We need the screw that works the release valve of a 10 t hand-pumped bench press. Turned in with 2 Nm, it holds a 7 mm ball on a 4 mm seat against 650 bar. Backed off, it lets oil return to the tank almost without pressure; none may leak out.

Depths are from the mouth of its hole in the iron pump body:

- 10.5 mm bore to 7, M10x1 thread to 18, 8 mm bore from 20.9.
- Seated ball's near side at 31.8.
- Return hole in the bore's side, 29.8 to 33.3.
- 3 mm stop pin across the mouth, fitted last, 3.8 deep and 4.7 off the axis. It must end the opening after two turns.

Outside the mouth, the knob's blind 8.1 mm hole ends at 19.2, and its 3 mm cross pin sits at 8.2.

Damp air, oily hands. 2,000 a year.

The ball pushes back with 65 MPa x 12.6 mm² = 820 N, and the stem must hold that without creeping open. The M10x1 thread is fine enough to lock itself.

I turn the stem from C45 and zinc-plate it against the damp. The nose is only 5 mm across, because the 7.9 mm shank would partly cover the return hole.

An O-ring, 5.5 x 1.5, sits between nose and thread, so oil reaches neither the thread nor the knob. It measures 8.5 mm over its cord and passes the thread's 9 mm core untouched.

Behind the thread is a neck, 6 mm in diameter and 6 mm long. The stop pin's inner side is 3.2 mm off the axis, so the neck passes it by 0.2 mm. After 2 mm of opening the thread's end meets the pin, and the stem cannot be unscrewed under pressure. The neck carries the knob's torque at 16 x 2,000 / (π x 6³) = 47 MPa.

A 3 mm cross hole, 40 mm from the tip, takes the knob's pin.

The part in FreeCAD (millimetres):

```python
"""Release stem. Its tip is at z = 0, 31.8 mm deep in the body when shut, and z runs outward to the knob."""

import FreeCAD as App
import Part
from FreeCAD import Vector

M10_FINE = (10, 1)
STEM_NOSE, STEM_TIP, STEM_THREAD_AT, STEM_NECK_AT, STEM_L, STEM_PIN_AT = 5, 4, 15.5, 24.5, 51, 40
STEM_D = 8
STEM_ROOT = 5.5
STEM_SEAL_AT = 6
STEM_SEAL_W = 2
STEM_NECK = 6
STEM_NECK_L = 6
SPRING_PIN = 3


def turned(*points):
    """A solid of revolution about z from (diameter, z) points."""
    outline = [(0, points[0][1]), *[(d / 2, z) for d, z in points], (0, points[-1][1])]
    corners = [Vector(x, 0, z) for x, z in outline]
    face = Part.Face(Part.makePolygon(corners + corners[:1]))
    return face.revolve(Vector(0, 0, 0), Vector(0, 0, 1), 360)


def stem_blank():
    shank, thread = STEM_D - 0.1, M10_FINE[0]
    return turned((STEM_NOSE, 0), (STEM_NOSE, STEM_TIP - 1.5), (shank, STEM_TIP),
                  (shank, STEM_SEAL_AT), (STEM_ROOT, STEM_SEAL_AT),
                  (STEM_ROOT, STEM_SEAL_AT + STEM_SEAL_W), (shank, STEM_SEAL_AT + STEM_SEAL_W),
                  (shank, STEM_THREAD_AT), (thread, STEM_THREAD_AT + 1),
                  (thread, STEM_NECK_AT), (STEM_NECK, STEM_NECK_AT),
                  (STEM_NECK, STEM_NECK_AT + STEM_NECK_L), (shank, STEM_NECK_AT + STEM_NECK_L),
                  (shank, STEM_L - 0.5), (shank - 1, STEM_L))


pin_hole = Part.makeCylinder(SPRING_PIN / 2, 2 * STEM_D, Vector(-STEM_D, 0, STEM_PIN_AT), Vector(1, 0, 0))
stem = stem_blank().cut(pin_hole)

result = stem
Part.show(result)
```
